One of the two supports for a drone's 0.88 kg magnetometer is this part, which sits on a leg outdoors, close to sensors that iron would disturb. The leg is a 20 mm tube rising from a moulded foot; with zero on the tube's axis at the foot's upper end, the magnetometer's 22 mm tube passes 42 mm ahead and 7.1 mm up, 25 degrees off square to the leg. A separate cap closes over it from the front with two M3 screws, 15.5 mm either side of its axis, and a strap 13 mm wide goes round the leg from 3 to 16 mm up. A landing doubles the support's share of the weight to about 9 N, and the yearly need is 15,000.

The strap should only hold this bracket against the leg, not carry weight, so the bracket stands on the foot's upper end. The load then pulls it forward: 9 N x 42 mm = 0.38 N m, which the 13 mm strap resists with roughly 40 N.

A cradle hollowed to the 20 mm tube, 4 mm thick, lies against the leg, and the strap passes through a slot ahead of it. At the front is an open half-round seat, set at 25 degrees so that the sensor tube lies level. Its face stops 0.5 mm short of the tube's axis, so the cap can clamp before the two meet. Holes above and below take threaded inserts.

Glass-filled nylon is non-magnetic and stiff, and a mould forms the slanted seat without machining. The body is 24 mm wide, with pockets from both sides that leave a 2.6 mm web.

CAD program (CadQuery, mm):

```python
"""Left bracket. x points ahead and z up the leg, from a zero on the leg tube's axis 42 mm below the foot's upper end."""

import math
import cadquery as cq

SIDES = (1, -1)  # left, right


def both(*spots):
    """Each (x, y) on the left and on the right."""
    return [(x, s * y) for x, y in spots for s in SIDES]


M3_INSERT = 4
INSERT_L = 5
DEEP_DRAFT = 0.6
FOOT_D = 25
SPLAY = 25
STRUT_D = 20
TEE_H = 42
SENSOR_X = 42
SENSOR_Z = 57
SENSOR_D = 22
WRAP_WIDTH = 13
WRAP_FROM = 45
BRACKET_W, BRACKET_H, CRADLE_T, CRADLE_X, BRIDGE_T, LIP_CORE_D, LIP_CORE_Z = 24, 39, 4, 4.6, 2.7, 3, 16
CLAMP_L = 28
CLAMP_GAP = 0.5
CLAMP_OFF = 4.5
LENGTHWISE = cq.Plane.named("YZ")  # frame for outlines in y and z, drawn along x


def outline(points):
    """A polygon; a third number rounds that corner."""
    corners = [p[:2] for p in points]
    sketch = cq.Sketch().polygon(corners + corners[:1])
    for x, y, r in points:
        if r > 0:
            sketch = sketch.vertices(cq.selectors.NearestToPointSelector((x, y, 0))).fillet(r).reset()
    return sketch


def inset(points, by):
    """A clockwise polygon of (x, y, radius), drawn in on all sides."""
    result = []
    for a, b, c in zip(points[-1:] + points, points, points[1:] + points[:1]):
        u = (cq.Vector(*b[:2]) - cq.Vector(*a[:2])).normalized()
        v = (cq.Vector(*c[:2]) - cq.Vector(*b[:2])).normalized()
        shift = cq.Vector(u.y + v.y, -u.x - v.x) * (by / (1 + u.dot(v)))
        result.append((b[0] + shift.x, b[1] + shift.y, b[2] and max(b[2] + by * math.copysign(1, u.cross(v).z), min(b[2], 1))))
    return result


def oblong(x0, x1, y0, y1, r=0.0):
    return [(x0, y1, r), (x1, y1, r), (x1, y0, r), (x0, y0, r)]


def lean(height, draft=DEEP_DRAFT):
    return height * math.tan(math.radians(draft))


def draw(points, large, small):
    """A prism along -y that narrows from its outline at -y = large to -y = small."""
    return (
        cq.Workplane("XZ", origin=(0, -large, 0))
        .placeSketch(outline(points))
        .extrude(small - large, taper=DEEP_DRAFT)
    )


def tapered(points, small, large):
    """A drafted prism that grows from small to large. The outline holds at the small end."""
    return draw(inset(points, -lean(abs(large - small))), large, small)


def parted(points, low, parting, high):
    """A prism that is drafted both ways from its parting line."""
    return draw(points, parting, low).union(draw(points, parting, high))


def cones(d, spots, small, large, at):
    """Drafted cored holes; d holds at the small end."""
    height = large - small
    tools = cq.Workplane()
    for x, y in spots:
        tools = tools.add(
            cq.Solid.makeCone(d / 2, d / 2 + lean(height), height, at.toWorldCoords((x, y, small)), at.zDir)
        )
    return tools.vals()


splay = math.radians(SPLAY)
half = BRACKET_W / 2
mid = (SENSOR_Z - FOOT_D / 2) / math.cos(splay)
front, back = SENSOR_X - CLAMP_GAP, SENSOR_X - SENSOR_D / 2 - BRIDGE_T
clamp = cq.Plane(origin=(SENSOR_X, 0, mid), xDir=(0, math.cos(splay), -math.sin(splay)), normal=(1, 0, 0))
low, high, slot = WRAP_FROM - 0.3, WRAP_FROM + WRAP_WIDTH + 0.3, STRUT_D / 2 + CRADLE_T + 3
top, shoulder, foot = high + BRIDGE_T, mid + BRACKET_H / 2, mid - BRACKET_H / 2

# the cradle and the upper seat, then the lower seat, whose slanting underside runs on into the cradle
bracket = parted(
    [(CRADLE_X, TEE_H, 0), (CRADLE_X, top, 0), (slot, top, 2), (back - 2, shoulder, 3), (front, shoulder, 0), (front, TEE_H, 0)],
    -half, 0, half,
)
heel_x, heel_z = 1.5 * (slot - 1) - 0.5 * (back - 2), 1.5 * TEE_H - 0.5 * foot
bracket = bracket.union(
    parted([(heel_x, heel_z, 0), (front, heel_z, 0), (front, foot, 0), (back - 2, foot, 3)], -half, 0, half)
)

# what a strap goes round: the strut, and the cradle ahead of it
strap_way = (
    cq.Workplane("XY", origin=(CRADLE_T / 2, 0, TEE_H))
    .slot2D(CRADLE_T + STRUT_D, STRUT_D)
    .extrude(top - TEE_H)
)
wrap = oblong(0, slot, low, high)
bracket = bracket.cut(
    tapered(wrap, 0, half + 1).union(tapered(wrap, 0, -half - 1)).cut(strap_way)
)

for s in SIDES:  # pockets leave a web in the middle, and a wall round the slanting seat
    seat = mid + s * lean(half / 2, SPLAY)
    pocket = [
        (slot + 2.5, TEE_H, 1), (slot + 2.5, top - 1, 1), (back - 1, shoulder - 2, 1),
        (back + 5.6, shoulder - 2, 0.8), (back + 5.6, seat + 12.3, 0.8), (back, seat + 6.5, 3), (back, seat - 6.5, 3),
        (back + 5.6, seat - 12.3, 0.8), (back + 5.6, foot + 2, 0.8), (back - 1, foot + 2, 1),
    ]
    bracket = bracket.cut(tapered(pocket, s * 1.3, s * (half + 1)))

# the strut's bore and the sensor tube's seat
strut = (
    cq.Workplane(cq.Plane(origin=(0, 0, TEE_H - 1), xDir=(-1, 0, 0), normal=(0, 0, 1)))
    .circle(STRUT_D / 2)
    .extrude(top - TEE_H + 2)
)
tube = (
    cq.Workplane(cq.Plane(origin=clamp.toWorldCoords((-CLAMP_L, 0, 0)), xDir=(1, 0, 0), normal=clamp.xDir))
    .circle(SENSOR_D / 2)
    .extrude(2 * CLAMP_L)
)
bracket = bracket.cut(strut).cut(tube)

# tapered seats for M3 inserts, cored on to the boss's floor
insert_top, insert_floor = -CLAMP_GAP, -INSERT_L - 2
insert_d = M3_INSERT - 2 * lean(insert_top - 1 - insert_floor)
for tool in cones(insert_d, both((0, SENSOR_D / 2 + CLAMP_OFF)), insert_floor, insert_top, clamp):
    bracket = bracket.cut(cq.Workplane(obj=tool))

# pins core out the lips over and under the bracket's seat
lip_cores = [(-s, mid + s * LIP_CORE_Z) for s in SIDES]
for tool in cones(LIP_CORE_D, lip_cores, front - INSERT_L - 1, front, LENGTHWISE):
    bracket = bracket.cut(cq.Workplane(obj=tool))

result = bracket
```
